A sanding head must come off a robot's force sensor quickly and return to the same position. This part stays on the sensor and receives the head; 500 are made a year.

Datum is the sensor's lower face. The sensor has a recess 31.5 mm across and 4 mm deep, four M6 threads 10 mm deep on a 50 mm circle at 0, 90, 180 and 270°, and a 4.1 mm dowel hole, 5 mm deep, at radius 30 and 25°. The head's neck is a ring with 32 mm bore and 70 mm outside. Its top face sits 8 mm below the datum. A 4.1 mm dowel hole runs right through the ring, also at radius 30 and 25°. Four M4 screws come inward through the ring, 5.5 mm below its top, at 45° and every 90° on. A cable enters the ring's bore from the side, and its fitting starts 10 mm below the ring's top.

The disc, 137 mm below the ring's top, presses with 50 N at up to 62 mm off centre and drags with 30 N.

The head has to centre, clock and lock on this one piece. I turn it from 6061 bar in two chuckings, the second in soft jaws bored to the finished rim, so that both bosses share an axis, then drill it.

The disc is 70 mm across and 8 mm thick. A 3 mm boss above enters the sensor's recess. A solid boss below fills the head's 32 mm bore with 0.02 mm of slip on the radius. That boss is 9.5 mm long: enough to surround the M4 threads 5.5 mm down, yet clear of the cable fitting at 10 mm.

The M6 screws are countersunk, because the head's ring closes over them. A reamed 4 mm hole goes right through, so one pressed dowel, standing out at both faces, clocks sensor, plate and head.

Pad load and drag tip the joint with 50 × 0.062 + 30 × 0.137 = 7.2 Nm. Over the 35 mm to the rim, that pulls on the four lock screws with about 200 N in all.

CAD program (CadQuery, mm):

```python
"""Changer plate."""

from math import cos, radians, sin
import cadquery as cq

SLIP = 0.02
LEAD_IN = 0.5
PITCH = {2: 0.4, 2.5: 0.45, 3: 0.5, 4: 0.7, 5: 0.8, 6: 1, 8: 1.25}
CLEARANCE = {2.5: 2.9, 3: 3.4, 4: 4.5, 5: 5.5, 6: 6.6, 8: 9}
SUNK = 0.3  # countersunk heads lie this far under the face
ISO_RECESS_R = 15.75
ISO_BOLT_R = 25
NECK_R = 35
CHANGER_HEIGHT = 8
NECK_BORE_R = 16
LOCK_SCREW_Z = 5.5
NECK_DOWEL_R = 30
NECK_DOWEL_ANGLE = 25


def polar(r, angle):
    return (r * cos(radians(angle)), r * sin(radians(angle)))


def tapped(size, deep):
    """Cutter for a blind tapped hole that runs inwards from the neck's bore, along -x."""
    pitch = PITCH[size]
    r = round(size - pitch, 2) / 2
    depth = deep + 3 * pitch
    profile = [(-0.5, 0), (-0.5, size / 2), (deep, size / 2), (deep, r), (depth, r), (depth + 0.6 * r, 0)]
    return (
        cq.Workplane("XZ", origin=(0, 0, -CHANGER_HEIGHT - LOCK_SCREW_Z))
        .polyline([(NECK_BORE_R - d, y) for d, y in profile])
        .close()
        .revolve(360, (0, 0), (1, 0))
    )


plate = cq.Workplane("XY").circle(NECK_R).extrude(-CHANGER_HEIGHT).edges("%CIRCLE").chamfer(LEAD_IN)
spigot = (
    cq.Workplane("XY", origin=(0, 0, -CHANGER_HEIGHT))
    .circle(NECK_BORE_R - SLIP)
    .extrude(-9.5)
    .faces("<Z")
    .edges()
    .chamfer(LEAD_IN)
)
boss = cq.Workplane("XY").circle(ISO_RECESS_R - SLIP).extrude(3).faces(">Z").edges().chamfer(LEAD_IN)

piece = plate.union(spigot).union(boss)

# countersunk screw holes, from the underside of the plate
piece = (
    piece.copyWorkplane(cq.Workplane("YX", origin=(0, 0, -CHANGER_HEIGHT)))
    .polarArray(ISO_BOLT_R, 0, 360, 4)
    .cskHole(CLEARANCE[6], round(2.24 * 6 + 2 * SUNK, 2), 90)
)

# dowel hole
piece = (
    piece.copyWorkplane(cq.Workplane("XY"))
    .pushPoints([polar(NECK_DOWEL_R, NECK_DOWEL_ANGLE)])
    .hole(4)
)

# lock screw holes
lock_screw = tapped(4, 8)
for angle in (45, 135, 225, 315):
    piece = piece.cut(lock_screw.rotate((0, 0, 0), (0, 0, 1), angle))

result = piece
```
